This slider closes and opens two gripper jaws as an actuator moves it up and down. Datum: the middle of its underside, Z up.

It rides on a 4.99 mm sleeve along Z, between two 7.8 mm flanges 8.1 mm apart, and must turn freely there. They move it with up to 240 N, for tens of millions of greased strokes.

The jaws are hard-anodised aluminium. At +Y a jaw has a flat face at Y = 4.08 and a groove 3.16 mm wide and 1.55 mm deep. The groove's middle passes X = 0.6 at Z = 0 and leans 30° towards -X. Its root radii are 0.75 mm on the +X flank and 0.5 mm on the other. From 2.9 mm beyond the +X flank the face is sunk to Y = 4.48. The -Y side repeats this after half a turn about Z. Closed, the jaws leave 12 mm along X.

We need 800 a year.

Two grooves leaning opposite ways mean two slanted ribs, and their side forces twist the slider. Flat faces have to carry that twist as well as the ribs carry the drive.

Each broad side therefore has three levels above a 7.8 mm core that stays clear of the jaws. A pad at 4.06 mm takes the twist on opening, and a nearly three-cornered land at 4.46 mm takes it on closing, each with 0.02 mm of play. The rib is 3.12 mm wide, with 0.04 mm of play. Its crest is chamfered 0.75 and 0.5 mm to clear the groove's roots, and each flank has a lead-in at both ends.

That leaves a narrow flank sliding on a hard coat, so the part is milled from 16MnCr5, case-hardened and ground on the running faces. The sliding rims of pads and lands are rounded 0.15 mm.

Each pad stops 0.5 mm short of the rib's opening flank. If they met, the wheel would leave a radius in the corner: on opening that flank bears, and a radius over the pad's 0.02 mm of play already fouls the edge of the jaw's groove. The strip between them is milled down to the core, 0.16 mm deeper, with a corner radius of 0.15 mm at most, and the flank's wheel runs out in it. The slanted strip ends the pad 1.4 mm below the slider's top.

At 8 mm high it keeps 0.1 mm free between the flanges, and the 5 H6 bore turns on the sleeve.

The model, in FreeCAD:

```python
"""Wedge slider. Origin: the middle of the underside. Front and rear are alike after half a turn."""

import FreeCAD as App
import Part
from FreeCAD import Vector
from math import cos, radians, tan

EDGE = 0.3                      # broken edges and lead-ins
WEDGE_ANGLE = 30                # ribs and grooves against Z
SLOPE = tan(radians(WEDGE_ANGLE))  # jaw travel for each mm of the slider; up closes the jaws
COAT = 0.04                     # the jaws' hard anodising, half of which grows outward; jaw sizes here are as cut
ARM_FACE = 4.1                  # the jaw's flat face from the middle plane, before anodising
GROOVE = 3.2                    # wedge groove
GROOVE_ROOT = 0.5               # radius under the opening flank
CLOSING_ROOT = 0.75             # radius under the closing flank
BANK = 2.9                      # from the groove to the sunk face on which the slider's land runs
TIP = 0.3                       # land where a slanted flank runs out
SLIDER_WIDTH = 11.8
SLIDER_HEIGHT = 8
SLIDER_CORE = 7.8               # clear of the jaws
SLIDER_BORE = 5                 # 5 H6, turns on the sleeve
PAD_FACE = ARM_FACE - COAT / 2 - 0.02  # ground; 0.02 of play a side
LAND = 0.4                      # the land stands so far above the pad, and the jaw's face is sunk as far
LAND_GAP = BANK + 0.2           # from the rib to the land
RIB = GROOVE - COAT - 0.04      # ground; 0.04 of play
RIB_HEIGHT = 1.5                # above the pad
RIB_X = 0.6                     # middle of the rear rib at the underside
RIB_EDGE, CLOSING_EDGE = GROOVE_ROOT, CLOSING_ROOT  # chamfers along the crest, clear of the groove's roots
RIB_LEAD = 0.4                  # lead-in at both ends of each flank
STRIP = 0.5                     # between pad and opening flank, down to the core; the wheel runs out here, corner radius 0.15 at most
SLIDING_EDGE = 0.15             # tumbled radius round pads and lands, and at the jaw's edge that the land passes
LAND_FACE, RIB_CREST = PAD_FACE + LAND, PAD_FACE + RIB_HEIGHT


def flank(x0, offset, z):
    """The point (x, z) on a slanted flank that lies offset beside the line through (x0, 0)."""
    return (x0 + offset / cos(radians(WEDGE_ANGLE)) - z * SLOPE, z)


def tip_height(x0, offset, end):
    """The height at which a flank comes within TIP of the side face at x = end."""
    return (flank(x0, offset, 0)[0] - end + TIP) / SLOPE


def rib_outline():
    """Corners (x, z) of the rear rib, with its lead-ins."""
    rise, corners = RIB_LEAD * cos(radians(WEDGE_ANGLE)), []
    for z, way in ((0, 1), (SLIDER_HEIGHT, -1)):
        first, second = (flank(RIB_X, side * way * RIB / 2, z)[0] for side in (-1, 1))
        corners += [flank(RIB_X, -way * RIB / 2, z + way * rise), (first + way * RIB_LEAD, z),
                    (second - way * RIB_LEAD, z), flank(RIB_X, way * RIB / 2, z + way * rise)]
    return corners


def rims(shape, height):
    """The edges that lie at height from the middle plane, front and rear."""
    return [e for e in shape.Edges if abs(abs(e.CenterOfMass.y) - height) < 1e-4]


LAND_TIP_Z = tip_height(RIB_X, RIB / 2 + LAND_GAP, SLIDER_WIDTH / 2)
PAD_TIP_Z = (flank(RIB_X, -RIB / 2 - STRIP, 0)[0] + SLIDER_WIDTH / 2 - TIP) / SLOPE  # likewise, at the other side face

side, land, pad = SLIDER_WIDTH / 2, RIB / 2 + LAND_GAP, -RIB / 2 - STRIP
pad_outline = [(-side, 0), flank(RIB_X, pad, 0), flank(RIB_X, pad, PAD_TIP_Z), (-side, PAD_TIP_Z)]
land_outline = [flank(RIB_X, land, LAND_TIP_Z), (side, LAND_TIP_Z), (side, SLIDER_HEIGHT), flank(RIB_X, land, SLIDER_HEIGHT)]
slider = Part.makeBox(SLIDER_WIDTH, SLIDER_CORE, SLIDER_HEIGHT, Vector(-SLIDER_WIDTH / 2, -SLIDER_CORE / 2, 0))
# On each broad face the pad, the land, and the rib that drives a jaw both ways
for outline, height in ((pad_outline, PAD_FACE), (land_outline, LAND_FACE), (rib_outline(), RIB_CREST)):
    for way in (1, -1):
        points = [Vector(way * x, way * SLIDER_CORE / 2, z) for x, z in outline]
        face = Part.Face(Part.makePolygon(points + points[:1]))
        slider = slider.fuse(face.extrude(Vector(0, way * (height - SLIDER_CORE / 2), 0)))
    slider = slider.removeSplitter()
    if height < RIB_CREST:
        slider = slider.makeFillet(SLIDING_EDGE, rims(slider, height))
    else:
        # Halfway up, the closing flanks are the ones near the middle
        closing = [e for e in rims(slider, height)
                   if e.Length > SLIDER_HEIGHT / 2 and abs(e.CenterOfMass.x) < RIB / 2]
        slider = slider.makeChamfer(CLOSING_EDGE, closing)
        opening = [e for e in rims(slider, height)
                   if e.Length > SLIDER_HEIGHT / 2 and abs(e.CenterOfMass.x) > RIB / 2]
        slider = slider.makeChamfer(RIB_EDGE, opening)
# Bore for the sleeve
slider = slider.cut(Part.makeCylinder(SLIDER_BORE / 2, SLIDER_HEIGHT))
for z, way in ((0, 1), (SLIDER_HEIGHT, -1)):
    slider = slider.cut(Part.makeCone(SLIDER_BORE / 2 + EDGE, SLIDER_BORE / 2, EDGE, Vector(0, 0, z), Vector(0, 0, way)))

result = slider.removeSplitter()
Part.show(result)
```
